We need a nut that clamps an actuator's nose to a customer's bracket.

Taking the nose's shoulder as zero, the bracket plate fills 0 to 4 mm and has a 20 mm hole. The nose carries M20 x 1.5 from 4 to 14 mm, its thread already plated. A rod 14 mm in diameter comes out through the middle, and its end piece is worked with a spanner just ahead of the nose, so the nut shouldn't stand beyond the nose.

The joint carries up to 400 N along the axis, in both directions, on a frame that shakes. Fitters undo it with an open spanner. Indoors, dry and dusty, 5 to 40 °C. Quantity: 2,000 a year.

The plate leaves 10 mm of thread. I make the nut 8 thick, so it sits wholly on thread and ends 2 mm short of the nose's front.

A hexagon 26 across flats leaves a bearing ring from about 20.6 to 25.8 on the bracket, 189 mm², so 400 N presses it with only 2 MPa and there is plenty left for tightening. That hexagon is no common bar size, so the blank is turned from round free-cutting steel and the flats are milled while it is still on a chucking stub. The last set-up faces the stub off.

The corners are turned to 29.6 and bevelled at 30 degrees on both faces, so the nut works either way round. Both thread mouths are countersunk to 20.6, which helps it start. It is tumbled and nickel plated, and the thread is cut with an allowance for the coat.

Tightening alone can't be trusted on a shaking frame: over a plate of 4 mm the nose stretches so little that slight settling slackens the nut. So the thread takes removable locking compound, which an open spanner still breaks, and the nut is tightened to 20 N m. At a nut factor of 0.2 that clamps with about 5 kN, or 26 MPa on the bearing ring. A second spanner holds the hexagon behind the nose's shoulder, 27 across flats, whenever the nut is tightened or undone.

The model, in CadQuery:

```python
"""Mounting nut. z = 0 is its face on the bracket, 4 mm ahead of the nose's shoulder; z points to the nose's front."""

import math
import cadquery as cq

EDGE = 0.3  # broken edge
MOUNT_PITCH = 1.5  # of the nose thread
METRIC_FLANK = 30
NOSE_THREAD = 20
MOUNT_NUT_ROOT, MOUNT_NUT_ROOT_W = 20.1, 0.2  # ISO 965 6H: pitch diameter 19.15, and 19.13 when plated
MOUNT_NUT_AF = 26
MOUNT_NUT_T = 8
MOUNT_NUT_CORNERS = 29.6
NUT_BEVEL, NUT_LAND = 30, 0.1  # degrees, and how far inside its flats a nut's bevel starts


def tapping_size(d, pitch):
    return d - pitch


def groove_turn(floor_d, floor_w, mouth_d, lead, flank):
    """One right-handed turn of a thread's groove about z, from z = 0."""
    mouth_w = floor_w + abs(mouth_d - floor_d) * math.tan(math.radians(flank))
    path = cq.Wire.makeHelix(lead, lead, (floor_d + mouth_d) / 4)
    return (
        cq.Workplane("XZ")
        .polyline([
            (floor_d / 2, -floor_w / 2),
            (mouth_d / 2, -mouth_w / 2),
            (mouth_d / 2, mouth_w / 2),
            (floor_d / 2, floor_w / 2),
        ])
        .close()
        .sweep(cq.Workplane(obj=path), isFrenet=True)
        .val()
    )


def bevel_drop(across, corners):
    return ((corners - across) / 2 + NUT_LAND) * math.tan(math.radians(NUT_BEVEL))


def bevelled_nut(across, corners, height, thread, mouth, mouth_depth):
    """A hexagon nut whose corners are turned to a diameter and bevelled on both faces, its bore tapered at both ends."""
    land, drop = across / 2 - NUT_LAND, bevel_drop(across, corners)
    hexagon = cq.Workplane("XY").polygon(6, across, circumscribed=True).extrude(height)
    return (
        cq.Workplane("XZ")
        .polyline([
            (mouth / 2, 0),
            (land, 0),
            (corners / 2, drop),
            (corners / 2, height - drop),
            (land, height),
            (mouth / 2, height),
            (thread / 2, height - mouth_depth),
            (thread / 2, mouth_depth),
        ])
        .close()
        .revolve(360, (0, 0, 0), (0, 1, 0))
        .intersect(hexagon)
    )


core = tapping_size(NOSE_THREAD, MOUNT_PITCH)
nut = bevelled_nut(
    MOUNT_NUT_AF, MOUNT_NUT_CORNERS, MOUNT_NUT_T, core, NOSE_THREAD + 2 * EDGE, EDGE + MOUNT_PITCH / 2
)

groove = groove_turn(MOUNT_NUT_ROOT, MOUNT_NUT_ROOT_W, core - EDGE, MOUNT_PITCH, METRIC_FLANK)
turns = [
    groove.moved(cq.Location((0, 0, MOUNT_NUT_T - turn * MOUNT_PITCH)))
    for turn in range(math.ceil(MOUNT_NUT_T / MOUNT_PITCH) + 1)
]

result = cq.Workplane(obj=nut.val().cut(*turns)).clean()
```
